Two 2 mm frame plates of a drone lie 56 mm apart, and a 3 mm upright panel shuts the bay between them against spray. We need the piece that joins panel and plates at each end of the panel. The plates have 5.5 mm holes on one vertical axis, for M5 screws 10 mm long. The panel's inner face stands 6 mm from that axis and has two 3.4 mm holes, 10 mm above and below mid-height, for M3 screws 8 mm long. Loads are light, but the screws see vibration. 800 a year.

A 12 mm square bar puts its face exactly 6 mm from the axis, where the panel wants it, so 6061 bar stock needs only sawing, facing to 56 mm and tapping. A round post would need a flat milled for the panel.

Each end has an M5 thread 10 mm deep; the screw uses 8 of it. One side has two M3 threads 7 mm deep, and the screws reach 5 mm in. The M5 tap drills end 12.4 mm from the ends and the M3 holes start at 16.5, so 4.1 mm of metal stays between them. Beside the M5 thread there is 3.5 mm. The other three sides stay plain. Plain threads don't stop a screw from shaking loose, so all four screws go in with medium thread locker.

CAD program (CadQuery, mm):

```python
"""Wall post."""

import cadquery as cq

SIDES = (-1, 1)
PITCH = {3: 0.5, 4: 0.7, 5: 0.8, 6: 1}
GAP = 56
TAP_DEPTH = 10  # full thread in blind holes
WALL_POST = 12
WALL_SCREW_Z = 10
WALL_TAP = 7


def drill(plane, spots, d, depth):
    """Holes of one size, going in against the plane's normal."""
    return plane.pushPoints(spots).circle(d / 2).extrude(-depth)


def tapped(plane, spots, d, depth=TAP_DEPTH):
    """Blind tapped holes: the thread, and the tap drill's run on past it."""
    return drill(plane, spots, d, depth).union(drill(plane, spots, d - PITCH[d], depth + 3 * PITCH[d]))


WALL_TAPS = [(0, GAP / 2 + s * WALL_SCREW_Z) for s in SIDES]

result = (
    cq.Workplane("XY")
    .box(WALL_POST, WALL_POST, GAP, centered=(True, True, False))
    .cut(tapped(cq.Workplane("XY").workplane(offset=GAP), [(0, 0)], 5))
    .cut(tapped(cq.Workplane("XY").workplane(invert=True), [(0, 0)], 5))
    .cut(tapped(cq.Workplane("XZ").workplane(offset=WALL_POST / 2), WALL_TAPS, 3, WALL_TAP))
)
```
